- Upright shaft that drives a hexagon bit to lock a sensor on a power line. 30 a year.
- Datum: the point where the mitre gears' axes cross, z up.
- Bearings, each 5 mm wide: 8 mm bore from z = -33 to -28, and 12 mm bore from z = 22 to 27.
- Mitre gear: 12 mm bore, M4 set screw at z = -21.7, hub downward. The gear is held in place as the shaft comes in from above.
- Lip seal for a 16 mm shaft, from z = 29 to 33.
- The bit has an 8 mm shank. It must turn with the spindle, yet sink 6 mm against a 7 mm spring until it finds its socket. Raised, its shoulder stands at z = 49.
- Torque: 1.5 N m, 4.5 at a stall; 110 rpm.
- Rain reaches the top end.

The shaft enters from above, so its diameters only grow upward: 8, 10 and 12 mm, a 14 mm shoulder, and a 16 mm head. All seats are then turned from bar in one chucking and run true. Stainless 303 suits the wet end and cuts well.

The 14 mm shoulder sits on the upper bearing's inner ring, and a circlip groove of 11.5 mm holds it from below. The 10 mm step locates the lower bearing. A flat at z = -21.7 takes the gear's set screw, so its burr cannot jam the bore.

The head ends at z = 43, which leaves the bit its 6 mm. An 8 mm bore runs from there down to z = 9, for shank and spring. A 3 mm cross hole at z = 37 takes a pin that drives the bit through a slot and keeps it in.

The weakest section in torsion is the groove over the bore: 4.5 N m on 229 mm³ is 20 MPa.

CAD program (FreeCAD, mm):

```python
"""Lock spindle."""

import FreeCAD as App
import Part
from FreeCAD import Vector

GEAR_SCREW = -21.7
SPINDLE = [(8, -33, -28), (10, -28, -26.5), (12, -26.5, 27), (14, 27, 27.6), (16, 27.6, 43)]  # diameter, from, to
SPINDLE_GROOVE, SPINDLE_FLAT, SPINDLE_BORE, BIT_PIN_Z = (11.5, 20.9, 22), (5.5, 6), (8, 9), 37


def block(xs, ys, zs):
    size = [abs(b - a) for a, b in (xs, ys, zs)]
    return Part.makeBox(*size, Vector(min(xs), min(ys), min(zs)))


def rod(a, b, d):
    run = Vector(*b) - Vector(*a)
    return Part.makeCylinder(d / 2, run.Length, Vector(*a), run)


groove_d, groove_from, groove_to = SPINDLE_GROOVE
top = SPINDLE[-1][2]

steps = [rod((0, 0, a), (0, 0, b), d) for d, a, b in SPINDLE]
spindle = steps[0].multiFuse(steps[1:]).removeSplitter()
rims = [e for e in spindle.Edges if isinstance(e.Curve, Part.Circle)]
spindle = spindle.makeChamfer(0.5, [
    e for e in rims
    if (round(2 * e.Curve.Radius), round(e.Curve.Center.z, 1)) in (SPINDLE[0][:2], SPINDLE[2][:2], SPINDLE[-1][::2])
])

groove = rod((0, 0, groove_from), (0, 0, groove_to), 16).cut(
    rod((0, 0, groove_from - 1), (0, 0, groove_to + 1), groove_d)
)
spindle = spindle.cut(groove)
spindle = spindle.cut(rod((0, 0, top), (0, 0, SPINDLE_BORE[1]), SPINDLE_BORE[0]))
spindle = spindle.cut(rod((-9, 0, BIT_PIN_Z), (9, 0, BIT_PIN_Z), 3))
spindle = spindle.cut(
    block((-SPINDLE_FLAT[0], -8), (-8, 8), (GEAR_SCREW - SPINDLE_FLAT[1] / 2, GEAR_SCREW + SPINDLE_FLAT[1] / 2))
)

result = spindle.removeSplitter()
Part.show(result)
```
